Design the seal between an electronics box and its lid. The box rides on a robot in oil mist and dust and must reach IP65; the lid comes off for service.

From the box's centre: the rim is 159 mm square outside. The opening is 148 across, its corners cut off by 15 mm at 45°. The 3 mm steel lid is 159 square with 6 mm corner radii. Four M4 screws at ±72 both ways clamp it onto steel spacer rings, 8 mm across, which hold it exactly 2 mm above the rim. The lid is thin, so the seal must not bow it between the screws. Quantity: 400 a year.

The gap is fixed at 2 mm, so the seal must be soft and its squeeze set by its thickness. I use closed-cell nitrile (NBR) foam of a soft grade, 3 mm thick: it is pressed by a third, closed cells don't soak up water, and nitrile withstands the oil mist, in which EPDM would swell and soften.

About 3,600 mm² lies on the rim. At roughly 0.064 N/mm² the foam pushes back with some 230 N, which a 3 mm lid bears with a bow I estimate at 0.1 mm. Solid rubber squeezed as far would push much harder.

The outline follows the lid. The opening is a plain 140 mm circle, which leaves 9.5 mm at the middle of each side: 5.5 on the rim and 4 over the room. Four 8 mm holes fit round the spacers and place the gasket while the lid goes on.

It is cut from sheet by a plotter's knife, so it needs no tool. It must not be laser cut: most nitrile foams contain PVC, which gives off hydrogen chloride.

The part in OpenSCAD (millimetres):

```openscad
// Converter gasket.

$fn = 96;

t = 3;
size = 159;
corner_r = 6;
bore_d = 140;

LID_SCREWS = [for (x = [-72, 72], y = [-72, 72]) [x, y]];
LID_SPACER_D = 8;

module blank(size, r) {
    offset(r = r)
        square(size - 2 * r, center = true);
}

linear_extrude(height = t)
    difference() {
        blank(size, corner_r);
        circle(d = bore_d, $fn = 360);
        for (p = LID_SCREWS)
            translate(p)
                circle(d = LID_SPACER_D);
    }
```
